The rear half of a toy robot's hand. One shape has to serve left and right.
- Datum: the wrist, on the forearm's axis, which lies in the split between front and rear halves. "Out" is away from the thumb.
- Forearm: 7.25 mm bore; the inner face of its end wall is 1.9 mm above the wrist. A rib 4.55 mm up presses a 7 x 1.5 mm rubber ring down. A screw boss starts at 7.4 mm.
- Front half, ABS: 2.25 mm pegs, 3.5 mm long, at 5.2 out and 6.5 down, and at 4.5 in and 30.3 down.
- Thumb: turns 40° on a 2 x 18 mm steel pin at 9.5 in and 8 down; 12 mm wide, 6.4 mm hub. A 2 x 1 mm rubber ring in its rear face, on a seat 5.38 mm from the split, presses on this half, so that the thumb stays where it is put.
- Back plate: a T-shaped key, centred 12.5 mm down, 2 mm thick at its neck, 8 mm wide across the split.
- Loads: a 20 g accessory to grip; a 70 N pull along the wrist.
- 200,000 a year.

Thumb, pin and plate can all be trapped between two halves, which are then cemented. ABS suits both solvent cement and thin moulding.

The wrist is half of a 7 mm stub, 6.3 mm long, so it stops short of the forearm's boss. Its flange, 11.5 mm across, lies from 2 to 3.4 mm up and leaves 1.15 mm for the ring. A 4.4 mm bore cores the stub. The full ring has 23 mm² left, so 70 N gives 3 MPa.

The fingers curl into a C with about 17 mm between palm and fingertips, open toward the thumb, so an accessory's handle can be gripped. The hand is 10.3 mm deep from the split.

A 2.04 mm hole holds the thumb's pin. The thumb's pocket is 6.15 mm deep, which squeezes its ring from 1 to 0.77 mm. The ends of the thumb's slot are its stops. A notch 2.3 mm high takes the plate's key, and two 2.4 mm holes take the pegs.

CAD program (FreeCAD, mm):

```python
"""Hand rear."""

import math

import FreeCAD as App
import Part
from FreeCAD import Vector

X, Y, Z = Vector(1, 0, 0), Vector(0, 1, 0), Vector(0, 0, 1)  # out, to the robot's back, and up, on the left hand; the right hand is turned half round, so there this half faces forward
WALL = 1.6
DRAFT = math.tan(math.radians(0.7))  # bosses, ribs and holes
FAR = 36  # deeper than any shell
PILOT_DEEP = 18
BOSS_D = 4.6
PEG_D, PEG_H = 2.4, 3.5  # locating pegs of trim and shells
THUMB_RANGE = (0, 40)
SMALL_RING = 7
WRIST_BORE, WRIST_FLANGE_D, WRIST_FLANGE, WRIST_END = 4.4, 11.5, (2, 3.4), 6.3  # the hand's stub, from the wrist
HAND = [(-9, -0.1), (8.5, -0.1), (12.5, -6), (12.5, -19), (9.5, -26.5), (2.5, -32.3), (-9.5, -32.8), (-10.3, -29.3), (-0.8, -27.2), (4, -21.5), (4, -16), (0.5, -12.8), (-6, -12.3), (-13.5, -11.3), (-14.5, -6)]
HAND_ROOM = [(-4.3, -1.7), (7.6, -1.7), (10.9, -6.5), (10.9, -18.7), (8.2, -25.5), (1.9, -30.7), (-0.9, -30.8), (-0.9, -28.9), (0.2, -28.5), (5.6, -22), (5.6, -15.3), (1.2, -11.2), (-4.3, -10.8)]
HAND_Y, HAND_PEGS = 10.3, [(5.2, -6.5), (-4.5, -30.3)]
THUMB_AT = (-9.5, -8)
THUMB_Y = 6
THUMB_HUB_D = 6.4
THUMB = [(-3.2, 0.4), (-5.3, -6), (-3.8, -11.5), (1.3, -13.8), (2.8, -11), (-0.5, -9), (-1.2, -6), (2.5, -2), (0, 1.5)]  # from its axis
PLATE_KEY_Z = -12.5
PLATE_KEY_Y = 4
AXLE_PIN = 18
PIN_HOLE = 2.04


def spot(u, z, h=0):
    """The point u along the seam, z up and h off the seam."""
    return Vector(u, h, z)


def rounded(ring, edge):
    """A closed polygon whose corners are arcs that begin edge from each corner."""
    cuts = []
    for before, at, after in zip(ring[-1:] + ring, ring, ring[1:] + ring[:1]):
        back = min(edge, 0.4 * (before - at).Length, 0.4 * (after - at).Length)
        u, v = (before - at).normalize(), (after - at).normalize()
        cos = (u + v).Length / 2  # of half the corner's angle
        sin = (u - v).Length / 2
        middle = at + (u + v).normalize() * (back * cos / (1 + sin))
        cuts.append((at + u * back, middle, at + v * back))
    edges = []
    for (a, middle, b), (c, _, _) in zip(cuts, cuts[1:] + cuts[:1]):
        edges += [Part.Arc(a, middle, b).toShape(), Part.LineSegment(b, c).toShape()]
    return Part.Wire(edges)


def moved_in(points, gap):
    """An anticlockwise polygon with each side moved inward by gap."""
    points = [Vector(p[0], p[1], 0) for p in points]
    sides = [(b - a).normalize() for a, b in zip(points, points[1:] + points[:1])]
    out = []
    for k, point in enumerate(points):
        m, n = Z.cross(sides[k - 1]), Z.cross(sides[k])
        out.append(point + (m + n) * (gap / (1 + m.dot(n))))
    return out


def slab(points, levels, edge=0):
    """An outline of (u, z) points lofted off the seam through levels of (h, inset); edge rounds its corners."""
    if sum(a[0] * b[1] - a[1] * b[0] for a, b in zip(points, [*points[1:], points[0]])) < 0:
        points = points[::-1]
    wires = []
    for h, inset in levels:
        ring = [spot(p.x, p.y, h) for p in moved_in(points, inset)]
        wires.append(rounded(ring, edge) if edge else Part.makePolygon(ring + ring[:1]))
    return Part.makeLoft(wires, True, True)


def tower(points, start=-3, end=FAR):
    """A notch or block with this outline at the seam, which narrows by its draft away from the seam."""
    return slab(points, [(start, DRAFT * start), (end, DRAFT * end)])


def oblong(u0, u1, z0, z1):
    return [(u0, z0), (u1, z0), (u1, z1), (u0, z1)]


def rod(at, way, start, end, d, d_end=None):
    """A cylinder or cone on the line from at toward way."""
    base = at + way * start
    if d_end:
        return Part.makeCone(d / 2, d_end / 2, end - start, base, way)
    return Part.makeCylinder(d / 2, end - start, base, way)


def post(at, way, d, start=-3, end=FAR):
    """A boss of diameter d at its point at, which widens by its draft toward way."""
    return rod(at, way, start, end, d + 2 * DRAFT * start, d + 2 * DRAFT * end)


def pin_hole(at, way, d, straight=0, deep=PILOT_DEEP):
    """The hole that a core pin leaves: d across at its mouth and as far as straight, and tapered from there."""
    return rod(at, way, -4, straight, d).fuse(rod(at, way, straight, deep, d, d - 1.6 * DRAFT * (deep - straight)))


def peg_hole(at, way, deep=PILOT_DEEP):
    hole = pin_hole(at, way, PEG_D, PEG_H - 0.5, deep)
    return hole.fuse(rod(at, way, -0.2, 0.3, PEG_D + 0.7, PEG_D - 0.1)).removeSplitter()


def socket(at, way):
    """The boss that takes a peg."""
    return post(at, way, BOSS_D).cut(peg_hole(at, way))


origin = Vector(0, 0, 0)
pin = spot(*THUMB_AT)
pegs = [spot(*at) for at in HAND_PEGS]

skin = slab(HAND, [(-1, -0.02), (HAND_Y - 3.3, 0.14), (HAND_Y - 1.1, 0.55), (HAND_Y, 1.45)], edge=2.2)
flange = rod(origin, Z, 0, WRIST_END, WRIST_FLANGE_D).common(tower(oblong(-WRIST_FLANGE_D, WRIST_FLANGE_D, *WRIST_FLANGE), -1))
skin = skin.fuse([rod(origin, Z, -1, WRIST_END, SMALL_RING), flange]).removeSplitter()

# the thumb's edges meet the two ends of its slot
thumb_at = Vector(*THUMB_AT, 0)
shut = [thumb_at + Vector(*p, 0) + Vector(0.015, -0.015, 0) for p in THUMB[6:8]]
turn = App.Rotation(Z, -THUMB_RANGE[1])
wide = [thumb_at + turn.multVec(Vector(*p, 0) - X * 0.02) for p in THUMB[:2]]

hollow = slab(HAND_ROOM, [(-2, -0.03), (HAND_Y - 3.5, 0.12), (HAND_Y - WALL, 0.6)])
hollow = hollow.cut(socket(pegs[0], Y))
hollow = hollow.fuse([
    rod(pin, Y, -2, THUMB_Y + 0.15, THUMB_HUB_D + 0.8, THUMB_HUB_D + 0.55),
    slab([(p.x, p.y) for p in (*shut, *wide)], [(-2, -0.02), (THUMB_Y + 0.15, 0.07)]),
    rod(origin, Z, HAND[10][1] + 1, WRIST_END + 1, WRIST_BORE),  # its mouth shows in the palm
    tower(oblong(HAND[2][0] - 3, HAND[2][0] + 1, PLATE_KEY_Z - 1.15, PLATE_KEY_Z + 1.15), end=PLATE_KEY_Y + 0.1),
    rod(pin, Y, 0, AXLE_PIN / 2 + 0.1, PIN_HOLE),  # the thumb turns on a steel pin
    peg_hole(pegs[1], Y, HAND_Y - WALL),
]).removeSplitter()

# a half shell: its skin less its hollow, cut at the seam
half_space = Part.makeBox(100, 50, 100, Vector(-50, 0, -50))
result = skin.cut(hollow).removeSplitter().common(half_space)
Part.show(result)
```
